- Right outer wall and right door post of a floor-standing laboratory cabinet. x runs from the cabinet's middle, y back from the post's front face, z up from the floor.
- Outer face at x 400, from z 110 to the worktop's skirt at z 1,078.
- Cooling air rises between it and an inner wall: outer face x 369.9, front edge y 3.8.
- Two castor rails, 50 wide, end against the inside at y 65 and 612. Either can bring in half of 280 kg, 1,370 N.
- Both doors turn about x 403, y -3. The lower door's hinges lie on the front face at z 166 and 496, the oven door's on the outer face at z 608 and 916. Each has three M3 screws, 17 apart in height and 11, 13 and 11 from the pin. The oven door pulls each hinge with 73 N.
- Rear panel: front face at y 675.5, M4 screws at x 385, z 150, 595 and 1,040.
- Wiped with ethanol. 200 a year.

This wall has to carry the worktop, hang two doors and leave an air duct beside the inner wall. One sheet of 1.9 mm DC01 does all three, laser-cut, folded three times and powder coated against the ethanol.

The load itself is light: where a rail ends, 1,370 N over 50 x 1.9 mm of wall is 14 MPa. The folds are there to stiffen the long free edges.

At the front, a 30 mm face forms the door post and leaves a duct 28 mm wide. The sheet then turns back for 20 mm and laps the inner wall by 16, enough for welding. At the rear, a 30 mm flange takes the panel screws along its middle.

Nobody can hold a nut inside the closed post, so the holes are sized for pressed-in nuts: twelve of 4.2 mm for the hinges and three of 5.4 for the panel. On both faces the nearest hinge holes start only 2 mm from the bend. They are drilled after folding, which would otherwise pull them out of round.

The model, in CadQuery:

```python
"""Right side."""

import cadquery as cq

T_SKIN = 1.52
T_FRAME = 1.9
WIDTH, REAR, Z_BASE, Z_TOP, TOP_H = 800, 677, 110, 1120, 42
BAY = 736
POST_RETURN = 20
REAR_FLANGE = 30
HINGE_K = 6
HINGE_HOLES = [(-11, -17), (-13, 0), (-11, 17)]
Z_DOOR = 331
DOOR_HINGES = 165
Z_OVEN_DOOR = 762
OVEN_HINGES = 154
SIDES = (-1, 1)

PIN_X, PIN_Y = (WIDTH + HINGE_K) / 2, -HINGE_K / 2
DOOR_SCREWS = [(PIN_X + x, Z_DOOR + s * DOOR_HINGES + z) for s in SIDES for x, z in HINGE_HOLES]
OVEN_SCREWS = [(PIN_Y - x, Z_OVEN_DOOR + s * OVEN_HINGES + z) for s in SIDES for x, z in HINGE_HOLES]  # the oven's hinges lie flat on the side
PANEL_SCREWS = [((WIDTH - REAR_FLANGE) / 2, z) for z in (150, 595, 1040)]

CLINCH = {3: 4.2, 4: 5.4}  # hole

post, edge, rear = BAY / 2 + T_FRAME, WIDTH / 2, REAR - T_SKIN
r_in, r_out = T_FRAME, 2 * T_FRAME

# Section of a bent sheet whose outer face runs anticlockwise
side = (
    cq.Workplane("XY", origin=(0, 0, Z_BASE))
    .moveTo(post, POST_RETURN)
    .lineTo(post, r_out)
    .tangentArcPoint((r_out, -r_out))
    .lineTo(edge - r_out, 0)
    .tangentArcPoint((r_out, r_out))
    .lineTo(edge, rear - r_out)
    .tangentArcPoint((-r_out, r_out))
    .lineTo(edge - REAR_FLANGE, rear)
    .lineTo(edge - REAR_FLANGE, rear - T_FRAME)
    .lineTo(edge - r_out, rear - T_FRAME)
    .tangentArcPoint((r_in, -r_in))
    .lineTo(edge - T_FRAME, r_out)
    .tangentArcPoint((-r_in, -r_in))
    .lineTo(post + r_out, T_FRAME)
    .tangentArcPoint((-r_in, r_in))
    .lineTo(post + T_FRAME, POST_RETURN)
    .close()
    .extrude(Z_TOP - TOP_H - Z_BASE)
)

# Clinch nut holes for the door hinges, the oven hinges and the rear panel
door_holes = (
    cq.Workplane("XZ", origin=(0, T_FRAME, 0))
    .pushPoints(DOOR_SCREWS)
    .circle(CLINCH[3] / 2)
    .extrude(3)
)
oven_holes = (
    cq.Workplane("YZ", origin=(edge - T_FRAME, 0, 0))
    .pushPoints(OVEN_SCREWS)
    .circle(CLINCH[3] / 2)
    .extrude(3)
)
panel_holes = (
    cq.Workplane("XZ", origin=(0, rear, 0))
    .pushPoints(PANEL_SCREWS)
    .circle(CLINCH[4] / 2)
    .extrude(3)
)

result = side.cut(door_holes).cut(oven_holes).cut(panel_holes)
```
